The loading arm of a paint tester swings on a column. This foot joins the column to the base plate, and must set the arm parallel to the feed without adjustment.

Datum: the column's axis at the base's top face; x along the feed, y across.
- Base: M5 threads at y = ±17 mm. Two 4 mm dowels stand 6 mm high at (-7, -12) and (7, 12); their distance may vary by 0.05 mm.
- Column: 24 mm along x and 16 mm along y. Its end face stands 10 mm above the base and has M5 threads at x = ±6 mm.
- Load: 9.8 N of weights, 143 mm ahead of the column, or 1.4 N·m.
- Room: 19 mm behind the axis, 25 mm ahead.
- Lab bench, wiped with alcohol.
- Quantity: 300 a year.

Two jobs set the shape: squaring the column, and leaving room for screws from both sides. The foot is milled from aluminium 6061-T6 and anodised, 24 x 50 x 12 mm.

A groove 16.05 mm wide and 2 mm deep holds the column square, provided that the column is pressed against one wall of it while its screws are tightened. Left loose, the 0.05 mm of play over the column's 24 mm would let the end of a 143 mm arm move 0.3 mm either way. The column's screws come from below, with heads sunk 5.5 mm, which leaves 4.5 mm of metal under the groove. The base screws go in from above at y = ±17 mm, where their counterbores clear the column by 4 mm. The 1.4 N·m tips the foot about its front edge, 12 mm from these screws: 117 N, shared by two M5.

One dowel enters a reamed hole. The other enters a slot, 4.02 x 5 mm, that points at this hole. It accepts the varying distance but allows only 0.02 mm sideways. Over the 27.8 mm between dowels, that moves the end of a 143 mm arm by 0.1 mm.

CAD program (CadQuery, mm):

```python
"""Column foot."""

import math

import cadquery as cq

CLEAR = {3: 3.4, 4: 4.5, 5: 5.5}  # ISO 273 medium
COUNTERBORE = {3: 6, 5: 9.5}
SLIP = 0.02  # play of the second dowel across its slot
LEAD_IN = 0.3  # chamfer at the mouth of a seat
REAM_ROOM, REAM_STOCK = 1, 0.2  # the drill is so much deeper and smaller than the reamer
HEAD_SINK = 5.5  # depth of the M5 counterbores
DOWEL_D = 4
DOWEL_SEAT = 8
DOWEL_SLOT_L, DOWEL_SLOT_W = DOWEL_D + 1, DOWEL_D + SLIP  # for the second dowel of a pair: it takes up the scatter of their distance
COLUMN_L = 24
UPRIGHT_T = 16  # the column's thickness, along y
SHOE_W, SHOE_H, SHOE_BEVEL, SHOE_SCREW_Y = 50, 12, 2, 17
SHOE_GROOVE_W, SHOE_GROOVE = UPRIGHT_T + 0.05, 2  # it squares the column
SHOE_DOWELS = [(-7, -12), (7, 12)]
COLUMN_SCREW_X = 6
SIDES = (-1, 1)


def ream(at, d, depth):
    """A blind reamed hole."""
    r = d / 2
    drill_d = round(d - REAM_STOCK, 1)
    drill_depth = depth + REAM_ROOM
    return (
        cq.Workplane("XZ", origin=(*at, 0))
        .polyline([
            (0, 0),
            (r + LEAD_IN, 0),
            (r, LEAD_IN),
            (r, depth),
            (drill_d / 2, depth),
            (drill_d / 2, drill_depth),
            (0, drill_depth + 0.3 * drill_d),
        ])
        .close()
        .revolve(360, (0, 0), (0, 1))
    )


def dowel_seats(body, first, second):
    """In a sole at z = 0: a reamed hole places the piece on one dowel, and a slot that points at this hole squares it on the other."""
    x, y = second
    angle = math.degrees(math.atan2(y - first[1], x - first[0]))
    slot = (
        cq.Workplane("XY", origin=(x, y, 0))
        .slot2D(DOWEL_SLOT_L, DOWEL_SLOT_W, angle)
        .extrude(DOWEL_SEAT)
    )
    reach = DOWEL_SLOT_L / 2
    mouth = cq.selectors.BoxSelector((x - reach, y - reach, -0.1), (x + reach, y + reach, 0.1))
    return (
        body.cut(ream(first, DOWEL_D, DOWEL_SEAT))  # ISO 2338 dowel
        .cut(slot)
        .edges(mouth)
        .chamfer(LEAD_IN)
    )


shoe = (
    cq.Workplane("XY")
    .box(COLUMN_L, SHOE_W, SHOE_H, centered=(True, True, False))
    .edges("|X and >Z")
    .chamfer(SHOE_BEVEL)
    .faces(">Z")
    .workplane(origin=(0, 0, SHOE_H))
    .pushPoints([(0, s * SHOE_SCREW_Y) for s in SIDES])
    .cboreHole(CLEAR[5], COUNTERBORE[5], HEAD_SINK)
    .faces("<Z")
    .workplane(origin=(0, 0, 0))
    .pushPoints([(s * COLUMN_SCREW_X, 0) for s in SIDES])
    .cboreHole(CLEAR[5], COUNTERBORE[5], HEAD_SINK)
)
groove = (
    cq.Workplane("XY", origin=(0, 0, SHOE_H - SHOE_GROOVE))
    .box(COLUMN_L, SHOE_GROOVE_W, SHOE_GROOVE, centered=(True, True, False))
)
shoe = dowel_seats(shoe.cut(groove), *SHOE_DOWELS)

result = shoe
```
